Please design the crush pad for the end of a robot elbow's travel. There is one at each end, so 120 a year.

Take the elbow's axis as centre. The pad lies on a flat land between radii 50.5 and 72 mm, with its back against a cast aluminium shoulder at 0°. A steel block on the other link arrives at 16°, just past the working range. The block covers radii 53 to 68 mm and heights 0.65 to 7 mm above the land. The other link's wall passes 7 mm above the land and needs 1 mm of running room. An M3 thread stands in the land at radius 60.5 mm, 8°. A runaway brings 47 J, which the pad must absorb once without the block reaching the shoulder.

There is little room here: 15 mm by 6 mm of section, and 60.5 mm × 16° = 17 mm of length. Polypropylene at 40 MPa would push back with no more than 3.6 kN, and 47 J would use up 13 mm or more. Acetal bears about 100 MPa. That gives 6 kN across the screw hole and 8 kN beside it, so the stop takes 6 to 8 mm of the 17. This reaches the screw's head, so the screw is renewed too; a crush test has to confirm it.

The pad is a plain ring segment from 53 to 68 mm radius, the same as the block that strikes it, and 6 mm thick to keep the 1 mm of running room. It is cut from sheet. A 6 mm counterbore leaves a 2.8 mm floor under the M3 cap screw, whose 3 mm head then ends 0.2 mm below the surface.

The part in build123d (millimetres):

```python
"""Elbow pad."""

import functools
import math
from collections import namedtuple
from build123d import *

LEAD_IN = 0.5
PITCH = {3: 0.5, 4: 0.7, 5: 0.8, 6: 1, 8: 1.25, 10: 1.5, 12: 1.75, 16: 1.5}  # ISO coarse, but for M16 x 1.5
CLEARANCE = {3: 3.4, 4: 4.5, 5: 5.5, 6: 6.6, 8: 9, 10: 11, 12: 13.5}
ELBOW_TRACK = (53, 68)
ELBOW_PAD_SPAN = 16
ELBOW_PAD = 6
EX, EY, EZ = Vector(1, 0, 0), Vector(0, 1, 0), Vector(0, 0, 1)
ON_FLOOR = (Align.CENTER, Align.CENTER, Align.MIN)
CUT = Mode.SUBTRACT


def frame(at, axis, x=None):
    """The place whose z runs along axis."""
    axis = Vector(axis).normalized()
    x = Vector(x or (EY if abs(axis.X) > 0.5 else EX))
    return Plane(at, x_dir=x - axis * x.dot(axis), z_dir=axis).location


def polar(r, angle):
    return r * math.cos(math.radians(angle)), r * math.sin(math.radians(angle))


def polygon(points, radius=0):
    with BuildSketch() as shape:
        with BuildLine():
            Polyline(*points, close=True)
        make_face()
        if radius:
            fillet(shape.vertices(), radius)
    return shape.sketch


def sector(inner, outer, first, last):
    """Part of a ring, between two angles."""
    with BuildSketch() as shape:
        with BuildLine():
            rim, bore = CenterArc((0, 0), outer, first, last - first), CenterArc((0, 0), inner, first, last - first)
            Line(rim @ 1, bore @ 1)
            Line(bore @ 0, rim @ 0)
        make_face()
    return shape.sketch


def rod(at, axis, d, length, mode=Mode.ADD):
    with Locations(frame(at, axis)):
        Cylinder(d / 2, length, align=ON_FLOOR, mode=mode)


def spun(profile, mode=Mode.ADD):
    """A profile (radius, z) revolved about z."""
    revolve(Plane.XZ * polygon(profile), Axis.Z, mode=mode)


Cut = namedtuple("Cut", "kind at axis d depth")


def cuts(kind, place, d, depth, points=((0, 0),), z=0):
    plane = Plane(place)
    return [Cut(kind, plane.from_local_coords((x, y, z)), plane.z_dir, d, depth) for x, y in points]


def tap_depth(cut):
    return cut.depth + (2 * PITCH[cut.d] if cut.kind == "nut" else 0)


def tap_drill(cut):
    """Diameter and full depth of the hole under a thread."""
    return round(cut.d - PITCH[cut.d] + 0.01, 1), tap_depth(cut) + 2 * PITCH[cut.d]


@functools.cache
def cutter(kind, d, depth):
    r = d / 2
    with BuildPart() as tool:
        if kind in ("tap", "nut"):
            cut = Cut(kind, None, None, d, depth)
            (core, deep), depth = tap_drill(cut), tap_depth(cut)
            spun([(0, 0), (r, 0), (r, -depth), (core / 2, -depth), (core / 2, -deep), (0, -deep - 0.3 * core)])
        elif kind in ("ream", "mark"):
            deep = depth + (kind == "ream")
            spun([(0, 0), (r, 0), (r, -deep), (0, -deep - 0.3 * d)])
        elif kind == "fit":
            spun([(0, 0), (r + LEAD_IN, 0), (r, -LEAD_IN), (r, -depth), (0, -depth)])
        else:
            rod((0, 0, 0), EZ if kind == "seat" else -EZ, d, depth)
    return tool.part


def machine(features):
    for kind in ("seat", "fit", "bore", "drill", "mark", "ream", "nut", "tap"):
        if tools := [frame(c.at, c.axis) * cutter(c.kind, c.d, c.depth) for c in features if c.kind == kind]:
            add(tools, mode=CUT)


ELBOW_PAD_SCREW, ELBOW_PAD_FLOOR = [polar(sum(ELBOW_TRACK) / 2, ELBOW_PAD_SPAN / 2)], 2.8
Plate = namedtuple("Plate", "blank thick cuts", defaults=((),))


def elbow_pad():
    top = Pos(0, 0, ELBOW_PAD)
    sunk = cuts("bore", top, 6, ELBOW_PAD - ELBOW_PAD_FLOOR, ELBOW_PAD_SCREW) + cuts("drill", top, CLEARANCE[3], ELBOW_PAD + 0.5, ELBOW_PAD_SCREW)
    return Plate(sector(*ELBOW_TRACK, 0, ELBOW_PAD_SPAN), ELBOW_PAD, sunk)


piece = elbow_pad()

with BuildPart() as part:
    extrude(piece.blank, piece.thick, dir=EZ)
    machine(piece.cuts)

result = part.part
```
